The stay of a parts washer's lid has a knee that locks just past centre. We need a spring that keeps it there if someone nudges the lid upwards.

Datum: the knee pin, 5 mm across. Two channel-shaped arms meet on it, one going up and one down, both with their webs in front of the pin. The upper arm's web has its inner face 11 mm from the pin's axis. The lower arm's is 6 mm from it. The lower arm nests in the upper one and is 13 mm wide inside; its web continues 7 mm above the pin. The upper arm's web continues 16 mm below the pin, and its end lands on the front of the lower arm's web; that is the knee's stop. Locked, the upper arm leans 11.8 degrees forward of the lower one's line. Folding turns it backward from there, through straight, by 96 degrees in all.

Press the knee to its stop with at least 50 N mm when locked, and not more than 300 N mm when folded. There is cleaner and oil about, and nobody will service it. 20,000 a year.

A torsion spring round the pin fits between the arms' sides, though its coil stands some 8 mm out of their open back, and needs no fixing: each leg simply bears on the inside of a web. Stainless 301 spring wire stands the cleaner without a coating.

I choose 1.4 mm wire in seven coils of 18 mm mean diameter. The rate is E I / L = 190,000 x 0.189 / 396 = 90 N mm per radian. The legs are formed 45 degrees closer together on the webs' side than they sit, which gives 71 N mm when locked. Folding adds 96 degrees and brings it to about 222 N mm. The wire then sees 32 M / (π d³) = 820 MPa, about half its strength.

At 1.5 mm pitch the coils take 11.9 mm of the 13 mm width. The coil is much larger than the pin and hangs on its front side, so its centre lies 5.8 mm behind. Each leg is kinked forward by 30 degrees, so that its toe reaches the web some 23 mm from the pin, past the overlapping end of the lower arm.

CAD program (CadQuery, mm):

```python
"""Knee spring. A torsion spring about z with two like legs; folding the knee winds it up.

The origin is the middle of the coil, 5.8 behind the knee pin's axis; x points forward to the webs, y up along the upper arm.
The spring is drawn as it sits in the locked knee. It is made with its shanks 135 degrees apart on the webs' side, not 180 as drawn.
"""

from math import acos, atan2, cos, degrees, hypot, radians, sin, tan
import cadquery as cq

STAY_T = 1.5
PIN_D = 5
LOWER_PIN = 7.5
UPPER_PIN = 12.5
TAIL = 16
KNEE_LOCK = degrees(acos(LOWER_PIN / hypot(UPPER_PIN - STAY_T, TAIL)) - atan2(TAIL, UPPER_PIN - STAY_T))
WIRE_D = 1.4
COIL_R = 9
COILS = 7
COIL_PITCH = 1.5
KINK = 30
KINK_R = 3
COIL_OFF = COIL_R - (WIRE_D + PIN_D) / 2  # the coil bears on the front of the knee pin
TOE_OUT = UPPER_PIN - STAY_T + COIL_OFF - WIRE_D / 2 * cos(radians(KINK))
TOE_UP = TAIL + STAY_T / sin(radians(KNEE_LOCK))  # both toes bear on the webs
TOE_L = (TOE_OUT - COIL_R - KINK_R * (1 - cos(radians(KINK)))) / sin(radians(KINK))
SHANK_L = TOE_UP - TOE_L * cos(radians(KINK)) - KINK_R * sin(radians(KINK))


def leg(end, out):
    """The ends of a leg's shank, kink and toe, and the way the toe points."""
    toe = out * cos(radians(KINK)) + cq.Vector(sin(radians(KINK)), 0, 0)
    shank_end = end + out * SHANK_L
    kink_end = shank_end + (out + toe) * (KINK_R * tan(radians(KINK / 2)))
    return shank_end, kink_end, kink_end + toe * TOE_L, toe


coil = cq.Wire.makeHelix(
    COIL_PITCH, COILS * COIL_PITCH, COIL_R, center=cq.Vector(0, 0, -COILS * COIL_PITCH / 2)
).Edges()[0]
start, end = coil.startPoint(), coil.endPoint()
shank_0, kink_0, tip_0, toe_0 = leg(start, cq.Vector(0, -1, 0))
shank_1, kink_1, tip_1, toe_1 = leg(end, cq.Vector(0, 1, 0))

path = cq.Wire.assembleEdges(
    [
        cq.Edge.makeLine(tip_0, kink_0),
        cq.Edge.makeTangentArc(kink_0, toe_0 * -1, shank_0),
        cq.Edge.makeLine(shank_0, start),
        coil,
        cq.Edge.makeLine(end, shank_1),
        cq.Edge.makeTangentArc(shank_1, cq.Vector(0, 1, 0), kink_1),
        cq.Edge.makeLine(kink_1, tip_1),
    ]
)
spring = (
    cq.Workplane(cq.Plane(origin=tip_0, xDir=cq.Vector(0, 0, 1), normal=toe_0 * -1))
    .circle(WIRE_D / 2)
    .sweep(path, isFrenet=True, transition="transformed")
)

result = spring
```
